Both sawn ends of a robot's hollow arm profile are open and must be closed.

- Profile: 74 × 29 mm outside with 3.5 mm corner radii. The chamber is 52 × 13 mm and central. The solid sides may be tapped.
- The closure follows the profile's outline without a step that catches sleeves or cables.
- At one end, the profile stops 39 mm from the joint's axis. When the arm swings, that end passes a cable gland whose nearest edge is 64.5 mm from the axis.
- Load: handling knocks only.
- Dry indoor air; white like the arm.
- Needed: 600 a year, two on each arm.

The outline is the profile's own, 74 × 29 mm with 3.5 mm corners, so the joint has no step. A plate cut by laser from 3 mm 5052 is stiff enough for knocks. It takes the arm's end to 42 mm from the axis, and its corner swings at √(42² + 37²) = 56 mm. That passes the gland with about 8 mm to spare, screw heads included.

The chamber leaves 11 mm of solid metal at each side. Four 3.4 mm holes for M3 screws lie there, at ±32.5 and ±10 mm, each 4.5 mm from the outer edges. The plate has no up or down and no left or right, so one piece fits both ends either way round. It is tumbled and painted.

CAD program (FreeCAD, mm):

```python
"""Link end cap."""

import FreeCAD as App
import Part
from FreeCAD import Vector


def grid(xs, ys):
    return [(x, y) for x in xs for y in ys]


CLEARANCE = {3: 3.4, 4: 4.5, 5: 5.5, 8: 9}
LINK_W = 74
LINK_H = 29
LINK_R = 3.5
CAP_T, CAP_SCREWS = 3, grid((-32.5, 32.5), (-10, 10))


def rounded_plate(width, height, radius, thickness):
    plate = Part.makeBox(width, height, thickness, Vector(-width / 2, -height / 2, 0))
    corners = [e for e in plate.Edges if e.BoundBox.ZLength > thickness / 2]
    return plate.makeFillet(radius, corners)


def holes(points, z, diameter, depth):
    """Cutters that go down from this height."""
    return [Part.makeCylinder(diameter / 2, depth, Vector(x, y, z - depth)) for x, y in points]


def panel(outline, thickness, cut_outs):
    part = outline
    for points, diameter in cut_outs:
        part = part.cut(holes(points, thickness, diameter, thickness))
    return part


outline = rounded_plate(LINK_W, LINK_H, LINK_R, CAP_T)

result = panel(outline, CAP_T, [(CAP_SCREWS, CLEARANCE[3])])
Part.show(result)
```
